- Guards the spring mechanism of a breaker truck from the operator's side, and comes off for service.
- Datum: y from the truck's middle, positive to the operator's left; z from the floor; depth from the side plates' front edges (mm).
- Room: side plates' inner faces at y ±416, floor sheet at z 50, racking beam above z 542. A cross member stands 39 deep behind the top edge; no finger may reach in there.
- Four lugs with M6 threads at y ±406, z 95 and 495, their faces 1.5 deep.
- Two 22 mm push buttons at y -60, z 292 and 503.
- To be seen: position flag (y -226, z 468), charge flag (115, 256), counter (101, 420). Clear panes of 46 x 28 go behind.
- A 13 mm charging bar at y -100 swings from z 111 to 161 where it passes the cover. Behind it, also at y -100, the spring crank whips about half round, by the rear, as the breaker closes; the motor then starts by itself and turns it on past the slot to recharge. Over the full turn its nose sweeps a circle of radius 53 about a point 156 deep at z 196.
- Hands touch all edges; the tumbler takes 300 mm.
- 600 a year.

Made from 1.5 mm DC01 sheet, laser-cut, with two flanges bent back, then powder-coated.

- **Fit:** 830 mm wide, which leaves 1 mm at each side plate. On its lugs the sheet lies flush with the side plates' edges.
- **Top flange:** 36 mm deep. It ends 3 mm before the cross member and so closes the gap above the mechanism. The bottom flange is 15 mm deep and stiffens the lower edge.
- **Charging slot:** 18 x 76 mm, from z 98 to 174. The bar has 2.5 mm on each side and about 5 mm or more at the ends of its swing. An open slot of this width lets fingers in, and the spring crank comes within about 105 mm of it, where ISO 13857 asks 120 mm. So a flap hangs in front of it.
- **Flap:** a separate piece of 1.5 mm sheet, 60 x 150 mm, on an M6 shoulder screw with a shoulder of 8 x 4 mm. The screw goes through a 6.5 mm hole in the cover at y -100, z 230, with a lock nut behind. The flap's own hole is 8.4 mm, 10 mm below its top edge, so that it reaches 8 mm below the slot. It swings aside for the bar and falls over the slot when the bar is out. Its width keeps it from being left up: the 30 mm bezel of the lower button stops it about 5° short of upright, where a flap 30 mm wide would go past upright and stay leaning on the bezel. While the bar is in, part of the slot is open; the truck's manual must say that the motor's supply is switched off before the bar goes in, since the motor starts by itself when power returns, and that nobody closes the breaker or switches the motor on until the bar is out.
- **Windows:** two of 32 x 12 mm for the flags and one of 26 x 16 mm for the counter. Each leaves at least 6 mm of rim to glue the pane on.
- **Holes:** 22.5 mm for the buttons, 7 mm for the M6 screws, 6.5 mm for the flap's shoulder screw.
- **Edges:** outline, slot, windows and button holes are broken 0.3 mm by brush, since the cover is too long for the tumbler. The 7 mm holes stay as cut; screw heads and lugs cover them. So does the 6.5 mm hole, under the flap's screw and nut. The flap fits the tumbler, which breaks its edges.

The model, in FreeCAD:

```python
"""Front cover.

x runs into the truck, and the side plates' front edges stand at x = -264 (FRONT_X); y and z are the brief's.
"""

import math
import FreeCAD as App
import Part
from FreeCAD import Vector


def about(middle, size):
    return (middle - size / 2, middle + size / 2)


def corners_of(u, v, centre=(0, 0)):
    return [(centre[0] + i * u / 2, centre[1] + j * v / 2) for i in (-1, 1) for j in (-1, 1)]


EDGE_BREAK, OPEN_HOLE = 0.3, 20  # on cut edges that a hand meets, and in holes over that size; sheets that are too large for the tumbler are brushed at the bench
HALF = 420
SHEET = 4
INNER = HALF - SHEET
FRONT_X = -264
COVER = 1.5
COVER_Z = (52, 535)
COVER_SCREWS = corners_of(812, 400, (0, 295))
MAIN = (-85, 468)
HAND_Y = -100
CLOSE = (-204, 252)
TRIP = (-204, 463)
RELEASE_Y = -60
BUTTON_ARM = 40
BUTTONS = [(RELEASE_Y, z + BUTTON_ARM) for _, z in (CLOSE, TRIP)]
COUNTER_AT = (-235, 420)
INDICATORS = [(-226, MAIN[1], 32, 12), (115, 256, 32, 12), (101, COUNTER_AT[1], 26, 16)]
COVER_WINDOWS = [*INDICATORS, (HAND_Y, 136, 18, 76)]
FLAP_AT = (HAND_Y, 230)  # the shoulder screw of the flap that hangs over the charging slot


def outline(corners):
    """A face with square corners (point, radius)."""
    points = [point for point, _ in corners]
    ends = []
    for i, (b, radius) in enumerate(corners):
        back = (points[i - 1] - b).normalize() * radius
        ahead = (points[(i + 1) % len(points)] - b).normalize() * radius
        middle = b + (back + ahead) * (1 - math.sqrt(0.5))
        ends.append((b + back, middle, b + ahead, radius))
    edges = []
    for (start, middle, end, radius), following in zip(ends, [*ends[1:], ends[0]]):
        if radius:
            edges.append(Part.Arc(start, middle, end).toShape())
        edges.append(Part.LineSegment(end, following[0]).toShape())
    return Part.Face(Part.Wire(edges))


def folded(width):
    """The folded sheet; the inner radius is one thickness."""
    low, high = COVER_Z
    section = [
        (FRONT_X + 15, low, 0),
        (FRONT_X, low, 2 * COVER),
        (FRONT_X, high, 2 * COVER),
        (FRONT_X + 36, high, 0),
        (FRONT_X + 36, high - COVER, 0),
        (FRONT_X + COVER, high - COVER, COVER),
        (FRONT_X + COVER, low + COVER, COVER),
        (FRONT_X + 15, low + COVER, 0),
    ]
    face = outline([(Vector(x, -width / 2, z), radius) for x, z, radius in section])
    return face.extrude(Vector(0, width, 0))


def drill(d, places):
    return [Part.makeCylinder(d / 2, COVER + 2, Vector(FRONT_X - 1, y, z), Vector(1, 0, 0)) for y, z in places]


def window(u, v, radius):
    corners = [(u[0], v[0]), (u[1], v[0]), (u[1], v[1]), (u[0], v[1])]
    face = outline([(Vector(FRONT_X - 1, y, z), radius) for y, z in corners])
    return face.extrude(Vector(COVER + 2, 0, 0))


def cut_edges(part, width, holes_over=OPEN_HOLE):
    """The edges of a sheet's outline, windows and larger holes, on both of its faces and round its bends."""
    edges = []
    for edge in part.Edges:
        if edge.Length < COVER + 0.01:  # across the thickness
            continue
        if len(edge.Vertexes) == 1 and 2 * edge.Curve.Radius <= holes_over:
            continue
        if edge.Length > width - 0.01 and edge.CenterOfMass.x < FRONT_X + 2 * COVER + 0.01:  # where a bend begins or ends
            continue
        edges.append(edge)
    return edges


brushed = True

width = 2 * (INNER - 1)
openings = drill(7, COVER_SCREWS) + drill(22.5, BUTTONS) + drill(6.5, [FLAP_AT])
for y, z, wide, high in COVER_WINDOWS:
    openings.append(window(about(y, wide), about(z, high), 2))
part = folded(width).cut(openings)
if brushed:
    part = part.makeChamfer(EDGE_BREAK, cut_edges(part, width))

result = part
Part.show(result)
```
